The foot of a small tilting rotary axis that is bolted to a laser's table. It carries two uprights, with a heavy cradle swinging between them.

Datum: centre of the underside; x to the right, y to the rear.

- Table: M6 threads on a 25 mm grid.
- Uprights: feet 14 mm thick and 83 mm wide (along y), standing 13.5 mm above the table. Their inner faces must be held at x = ±57.55.
- Each foot has two M6 threads from below, 16 mm deep, at x = ±64.55, y = ±28.
- The cradle sweeps down to 18 mm above the table between the uprights. Set upright, it leaves the space beyond y = ±45 open from above, but for a cable near x = 0.
- Load: 30 N m about any level axis.
- Room on the table: 180 × 140 mm.
- Indoors, dusty; 2,000 a year.

The base has to place two uprights accurately and bolt to the grid, so I mill it from 6061 plate and anodise it: 156 × 116 × 14.5 mm. Its top stays 3.5 mm under the cradle's sweep.

Two grooves, 14.6 mm wide and 1 mm deep, run right through. Their inner flanks lie at 57.55 mm and locate the feet; the spare 0.6 mm is on the outside. The groove floor gives the 13.5 mm height.

The foot screws come from below, in counterbores 11 mm wide and 6.5 mm deep, so nothing stands proud of the table face. That leaves 7 mm under each head, and an M6 × 20 screw enters the foot by 13 mm.

The table bolts sit on a 100 mm square, four grid steps. At y = ±50 a key reaches them from above past the upright cradle. Against 30 N m, two bolts 100 mm from the other two pull about 150 N each.

The model, in FreeCAD:

```python
"""Base."""

import FreeCAD as App
import Part
from FreeCAD import Vector

CLEAR = {3: 3.4, 6: 6.6, 8: 8.4}
CBORE_D, CBORE_DEEP = 11, 6.5  # for ISO 4762 M6
EDGE = 0.5  # chamfer of the plate's rims
BASE_L, BASE_W, BASE_T, BASE_R = 156, 116, 14.5, 4
TABLE_PITCH = 100  # four M6 bolts on a table's 25 mm grid
GROOVE_W, GROOVE_DEEP = 14.6, 1  # the inner flanks locate the uprights
UPRIGHT_T = 14
FOOT_PITCH = 56
PLATE_L = 92
CHEEK_T = 11.5
SIDE_PLAY = 0.05
UPRIGHT_X = PLATE_L / 2 + CHEEK_T + SIDE_PLAY  # inner face
GROOVE_PITCH, FOOT_SPAN = 2 * UPRIGHT_X + GROOVE_W, 2 * UPRIGHT_X + UPRIGHT_T
SIDES = -1, 1


def grid(x, y=None):
    """The four corners of a centred rectangle."""
    return [(i * x / 2, j * (y or x) / 2) for i in SIDES for j in SIDES]


def slab(length, width, thickness, radius):
    """A plate with both rims chamfered."""
    plate = Part.makeBox(length, width, thickness, Vector(-length / 2, -width / 2, 0))
    corners = [e for e in plate.Edges if abs(e.CenterOfMass.z - thickness / 2) < 0.01]
    plate = plate.makeFillet(radius, corners)
    rims = [e for e in plate.Edges if abs(e.CenterOfMass.z - thickness / 2) > 0.01]
    return plate.makeChamfer(EDGE, rims)


def counterbore(mouth, direction):
    """An M6 clearance hole through the base, with its counterbore at the mouth."""
    hole = Part.makeCylinder(CLEAR[6] / 2, BASE_T, mouth, direction)
    return hole.fuse(Part.makeCylinder(CBORE_D / 2, CBORE_DEEP, mouth, direction))


base = slab(BASE_L, BASE_W, BASE_T, BASE_R)
for side in SIDES:
    corner = Vector(side * GROOVE_PITCH / 2 - GROOVE_W / 2, -BASE_W / 2, BASE_T - GROOVE_DEEP)
    base = base.cut(Part.makeBox(GROOVE_W, BASE_W, GROOVE_DEEP, corner))
for x, y in grid(TABLE_PITCH):
    base = base.cut(counterbore(Vector(x, y, BASE_T), Vector(0, 0, -1)))
for x, y in grid(FOOT_SPAN, FOOT_PITCH):
    base = base.cut(counterbore(Vector(x, y, 0), Vector(0, 0, 1)))

result = base.removeSplitter()
Part.show(result)
```
